- In a robot that climbs by a screw-driven spine, this part ties the drive nut to the upper frame and takes its push both ways.
- Datum: the frame's flat face, 19.05 mm wide, and the nut's middle.
- The M6 screw runs parallel to that face, its axis 8.18 mm away.
- The nut is a hexagon, 10 mm across flats and 12.7 mm long, one flat toward the frame. A flat bar presses on the opposite flat.
- Four M3 bolts pass through the frame at ±6.5 mm across and ±10.5 mm along the screw. They also hold the bar.
- A crossbar's edge lies 15 mm below the nut's middle.
- At the end of travel a 9 mm collar on the screw, with 0.3 mm chamfers, lands on the seat's upper end.
- Thrust: 150 N steady, 400 N peak, also on the collar.
- 50 a year.

The nut must not creep along the screw's line, so two solid walls hold it rather than friction. I mill the seat from 6061 bar and finish both walls from one zero. The slot is 13 mm for a 12.7 mm nut, so 0.3 mm of end play remains.

The floor is 3.18 mm thick, which puts the nut's axis at 3.18 + 5 = 8.18 mm. The seat is 12.9 mm high and the nut's far flat lies at 13.18 mm. The bar therefore presses on the nut and never on the walls.

Each wall is 8 mm thick and carries two of the bolts. The total length of 29 mm stays 0.5 mm clear of the crossbar.

The screw passes through a 7 mm wide way in both walls, with 0.5 mm at each side. That is narrower than the 9 mm collar, which still finds about 6 mm² to land on. At 400 N that makes 400 / 6 = 67 MPa, which 6061-T6 bears.

CAD program (CadQuery, mm):

```python
"""Nut seat."""

import cadquery as cq

BAR_W = 19.05
BAR_T = 3.18
M3_CLEAR = 3.4
BOLT_X = 6.5  # each side of the screw
NUT_BOLT_Z, SEAT_L, SEAT_H, SEAT_SLOT = 10.5, 29, 12.9, 13
SEAT_WAY, SEAT_WAY_FLOOR = 7, 4.5  # the screw's way through the seat's cheeks
UP = (True, True, False)

slot = cq.Workplane("XY", origin=(0, 0, BAR_T)).box(BAR_W, SEAT_SLOT, SEAT_H, centered=UP)
way = cq.Workplane("XY", origin=(0, 0, SEAT_WAY_FLOOR)).box(SEAT_WAY, SEAT_L, SEAT_H, centered=UP)

seat = (
    cq.Workplane("XY")
    .box(BAR_W, SEAT_L, SEAT_H, centered=UP)
    .cut(slot)
    .cut(way)
    .faces("<Z")
    .workplane(origin=(0, 0, 0))
    .rarray(2 * BOLT_X, 2 * NUT_BOLT_Z, 2, 2)
    .hole(M3_CLEAR)
)

result = seat
```
